- Carries the stud of a band's idler wheel and lets the wheel be tilted at least 0.5° each way, so that the band can be tracked while it runs.
- Datum: the stud's axis, at the face of a pad under the sliding seat above; x away from the driving wheel.
- The pad is 28 mm wide, from x -35 to x -25, with M4 threads at x -30, y ±9. Beyond it the seat's underside lies 1 mm higher.
- The stud hangs below on an M6 screw. A pocket in the seat, 12 mm across and 3.5 mm deep, clears the screw's head above the leaf.
- At x 40 an M4 tracking screw, pitch 0.7, comes up from below into the seat. A spring round it presses down with 75 N.
- The band pulls the wheel toward -x with 36 N, 18 mm below the pad.
- Heating blocks at up to 300 °C stand close by.
- Two per machine: 1,200 a year.

A tilt of half a degree needs no hinge: a leaf that bends has no play and nothing to grease beside the hot blocks. It is laser-cut from hard 301 strip, 83 x 28 x 2 mm, and tumbled.

Its tail is clamped on the pad by two screws, and its tip rests on the tracking screw's head. The spring and the band's pull both press the tip down, so it follows the screw either way. One turn moves the tip 0.7 mm, 65 mm from the clamp. At the stud, 25 mm from the clamp, the bent leaf then slopes by 3 x 0.7 x (65 x 25 - 25² / 2) / 65³ = 0.010 rad, or about 0.57°. Bent up that far, the leaf's end still has about 0.2 mm under the seat.

The worst case is a screw backed right off, with the spring bearing on the leaf alone. At the clamp that gives at most (75 x 65 + 36 x 17) / 18.7 mm³ = 293 N/mm². Hard 301 springs back from that with a wide margin, so the setting isn't lost.

The holes are plain clearance holes: 6.6 mm for the stud's screw and 4.5 for the others.

The part in build123d (millimetres):

```python
"""Tracking leaf. Clamped at its tail, with the idler's stud at the origin. A spring holds its tip on the tracking screw's head, which bends it
to set the idler parallel to the driving wheel. z = 0 is the leaf's underside; the pad's face, the brief's datum, is at z = 2."""

from build123d import *

SIDES = (-1, 1)
CORNER_R = 3  # of plates cut by laser
CLEAR = {3: 3.4, 4: 4.5, 5: 5.5, 6: 6.6, 8: 9}  # ISO 273 clearance holes
LEAF_T = 2
LEAF_PAD = (10, 1)
LEAF_SCREWS = 18
TRACK_X = 40
SLIDER_W = 28
IDLER_SEAT_ENDS = (35, 48)
LEAF_HOLES = [(LEAF_PAD[0] / 2 - IDLER_SEAT_ENDS[0], s * LEAF_SCREWS / 2) for s in SIDES]
DOWN = (180, 0, 0)
HANG = (Align.CENTER, Align.CENTER, Align.MAX)


def drill(way, places, d, depth):
    """Holes into a face that looks that way."""
    with Locations(*[Location(p, way) for p in places]):
        Cylinder(d / 2, depth, align=HANG, mode=Mode.SUBTRACT)


tail, nose = IDLER_SEAT_ENDS
with BuildPart() as leaf:
    with BuildSketch():
        with Locations(((nose - tail) / 2, 0)):
            RectangleRounded(tail + nose, SLIDER_W, CORNER_R)
    extrude(amount=LEAF_T)
    drill(DOWN, [(0, 0, 0)], CLEAR[6], LEAF_T)
    drill(DOWN, [(x, y, 0) for x, y in [*LEAF_HOLES, (TRACK_X, 0)]], CLEAR[4], LEAF_T)

result = leaf.part
```
